The rear wheel of a tracked seabed crawler turns the belt round and keeps it from walking off sideways. The datum is the outboard face of the hub's flange.

- The hub has a 39.9 mm spigot and six M6 threads on a 60 mm circle.
- The belt's centre lies 2.5 mm inboard of the datum. Its inner face runs on a 250 mm circle, over half a turn.
- The belt is rubber, 5 mm thick, with four 20 mm strands and 9 mm gaps. Webs 8 mm wide bridge the gaps, 18 to a full turn of the wheel.
- The belt presses with up to 625 N in all, and pushes sideways in turns.
- Sea water and sand are always present.

24 wheels are needed a year.

The belt's middle gap is the natural guide. A rib 7 mm wide runs in it with 1 mm of room on each side, and stands 4 mm high so that it stays within the belt's 5 mm. The webs cross that gap, so the rib has 18 notches, about 13 mm wide at the root for webs of 8 mm.

The rim is 21 mm wide and so carries 6 mm of each inner strand. The pressure is only 625 / (250 x 12) = 0.2 MPa, which HDPE bears easily; it also neither corrodes nor takes up water. The wheel is turned from a slice of rod, and the notches and bolt holes are milled.

An 8 mm web lies against the hub's flange. The inboard side is hollowed to 228 mm, which leaves an 11 mm thick rim and saves weight.

The part in CadQuery (millimetres):

```python
"""Idler wheel. The rib runs in the belt's middle gap, so it is notched for the webs. z = 0 is the outboard face of the hub's flange; z points outboard."""

import cadquery as cq

CLEAR = {3: 3.4, 4: 4.5, 5: 5.5, 6: 6.6, 8: 9}  # ISO 273, medium
WHEEL_D = 250
WEB_T, RIM_W, RIM_BORE, RIB_D, RIB_W, NOTCH_W, NOTCH_R = 8, 21, 228, 258, 7, 24, 7
TEETH = 36
NOTCH_AT = WHEEL_D / 2 - 0.3 + NOTCH_R
HUB_D = 40
HUB_PCD = 60
HUB_SCREWS = 6

middle = WEB_T - RIM_W / 2
rib = cq.Workplane("XY", origin=(0, 0, middle)).circle(RIB_D / 2).extrude(RIB_W / 2, both=True)
notches = (
    cq.Workplane("XY")
    .polarArray(NOTCH_AT, 90, 360, TEETH // 2)
    .slot2D(NOTCH_W, 2 * NOTCH_R, 90)
    .extrude(RIM_W, both=True)
)

wheel = (
    cq.Workplane("XY", origin=(0, 0, WEB_T - RIM_W))
    .circle(WHEEL_D / 2)
    .extrude(RIM_W)
    .union(rib)
    .cut(notches)
    .faces("<Z")
    .workplane(origin=(0, 0, 0))
    .hole(RIM_BORE, RIM_W - WEB_T)
    .faces(">Z")
    .workplane(origin=(0, 0, 0))
    .hole(HUB_D)
    .faces(">Z")
    .workplane(origin=(0, 0, 0))
    .polarArray(HUB_PCD / 2, 0, 360, HUB_SCREWS)
    .hole(CLEAR[6])
)

result = wheel
```
